Each end of our robot's arm link holds a cross roller bearing, 50 x 66 x 8 mm, flush with the link's face. Design the cover that keeps its outer ring in and the rain out; the joint works outdoors.

From the joint's axis and the link's face:

- The link's end is round, 88 mm across, and runs straight to 90 mm.
- The next member turns 8 mm above the face. Its hub comes through, 53.8 mm across, with a 2 mm O-ring in a groove of 50.7 mm.
- M3 threads in the face: at 32 and 70 mm along, 38 mm to either side; and on a 79 mm circle at 120°, 180° and 240°.
- A collar closes the link at 90 mm. Its two M3 screws enter along the link, 32 mm to either side and 9 mm below the face, 6 mm deep. The link has only notches there: 8.4 mm wide, 11.2 mm long, 14 mm deep.

Across a slope, the arm tilts the bearing with 26 N m. Two per robot, so 80 a year.

The 8 mm gap sets the thickness: 7 mm, with 1 mm left to the turning member. Screw heads would use that up, so they lie in pockets 3.5 mm deep, open to the rim.

Underneath, a recess of 61 mm, 0.5 mm deep, lets the cap press on the bearing's outer ring and not on the inner one. The tilt of 26 N m over 66 mm is about 390 N on each side: on one the ring pushes against its seat, on the other against the cap. There the nearest two or three of the seven M3 screws take it. Even one would do, as a stainless M3 (A2-70) yields only above 2 kN.

The 54 mm bore is the O-ring's running face. Against the 50.7 mm groove it leaves 1.65 mm for a 2 mm cord, a squeeze of about 17%.

Nothing on the cap centres that bore. Screw holes and lugs let it shift 0.2 mm either way, and the hub has only 0.1 mm all round, so it could rub. Before the screws are tightened, three strips of 0.08 mm shim go between hub and bore, evenly spaced. They stop short of the O-ring, which would grip them and could be cut. With them the cap can shift 0.04 mm at most, toward the space between two strips, so at least 0.06 mm stays free all round. The collar's screws pull on the lugs, so they too are tightened with the strips in. Then all three strips must slide out freely, before the next member is fitted.

The O-ring seals the hub alone. The flat joint with the link has no gasket, and the pockets lead rain to the screw holes. So the cap's rim and all seven screws are set in sealant, kept clear of the bearing and the bore. At 90 mm the link's notches break the rim, so there the bead passes the lugs on their inner side, toward the joint.

The collar's screws need metal where the link has notches. So two lugs, 8 x 11 mm and 13.5 mm deep, reach down into them and carry the threads. Their ends are chamfered to find the way in.

Lugs, pockets and bore come from one block of 6061-T6, milled from both sides, lugs first. The outer edge has a 2 mm bevel.

The part in FreeCAD (millimetres):

```python
"""Link cap."""

import math
import FreeCAD as App
import Part
from FreeCAD import Vector

PITCH = {2: 0.4, 3: 0.5, 4: 0.7, 5: 0.8, 6: 1, 8: 1.25}
CLEAR = {2: 2.4, 3: 3.4, 4: 4.5, 5: 5.5, 6: 6.6, 8: 9}
LEAD = 0.5
LINK_D = 88
SPLINE_BC = 79
OUTPUT_D = 54
END_L = 90
CAP_T = 7
CAP_SIDE_SCREWS = [(u, v) for u in (32, 70) for v in (-38, 38)]
COLLAR_SCREWS = [(-32, 9), (32, 9)]
LUG_L = 11
LUG_W = 8
LUG_H = 13.5


def polar(r, angle):
    return r * math.cos(math.radians(angle)), r * math.sin(math.radians(angle))


def circle_of(d, count, start=0):
    return [polar(d / 2, start + 360 * k / count) for k in range(count)]


def tongue(centre, tip, width, start, end):
    """A bar between two heights, round about centre and square at tip."""
    a, b = Vector(*centre, start), Vector(*tip, start)
    along = (b - a).normalize() * (width / 2)
    side = Vector(-along.y, along.x, 0)
    outline = Part.Wire([
        Part.Arc(a + side, a - along, a - side).toShape(),
        Part.LineSegment(a - side, b - side).toShape(),
        Part.LineSegment(b - side, b + side).toShape(),
        Part.LineSegment(b + side, a + side).toShape(),
    ])
    return Part.Face(outline).extrude(Vector(0, 0, end - start))


def tap(shape, place, direction, d, grip):
    """Blind thread for a screw that goes in by grip."""
    thread, core = grip + 1.6 * PITCH[d], (d - PITCH[d]) / 2
    end = thread + 1.6 * PITCH[d]
    shape = shape.cut(Part.makeCylinder(d / 2, thread, place, direction))
    shape = shape.cut(Part.makeCylinder(core, end - thread, place + direction * thread, direction))
    return shape.cut(Part.makeCone(core, 0, core * math.tan(math.radians(20)), place + direction * end, direction))


def chamfer_at(shape, z, size):
    """Chamfer all edges that lie at one height."""
    return shape.makeChamfer(size, [e for e in shape.Edges if abs(e.CenterOfMass.z - z) < 1e-4])


CAP_TIP_SCREWS = circle_of(SPLINE_BC, 6)[2:5]
CAP_SCREWS = CAP_SIDE_SCREWS + CAP_TIP_SCREWS

p = chamfer_at(tongue((0, 0), (END_L, 0), LINK_D, 0, CAP_T), CAP_T, 2)
p = p.cut(Part.makeCylinder(61 / 2, 0.5))  # it bears on the bearing's outer ring only

# centred on the hub with shims at assembly
p = p.cut(Part.makeCone(OUTPUT_D / 2 + LEAD, OUTPUT_D / 2, LEAD, Vector(0, 0, 0.5)))
p = p.cut(Part.makeCylinder(OUTPUT_D / 2, CAP_T, Vector(0, 0, 0.5 + LEAD)))

# screws and rim are set in sealant
for u, v in CAP_SCREWS:
    p = p.cut(tongue((u, v), (u if u > 0 else 1.4 * u, 1.4 * v), 7, 3.5, CAP_T))
    p = p.cut(Part.makeCylinder(CLEAR[3] / 2, CAP_T, Vector(u, v, 0)))

for v, _ in COLLAR_SCREWS:
    lug = tongue((END_L - LUG_L + LUG_W / 2, v), (END_L, v), LUG_W, -LUG_H, 0)
    p = p.fuse(chamfer_at(lug, -LUG_H, LEAD))
p = p.removeSplitter()

for v, z in COLLAR_SCREWS:
    p = tap(p, Vector(END_L, v, -z), Vector(-1, 0, 0), 3, 6)

result = p
Part.show(result)
```
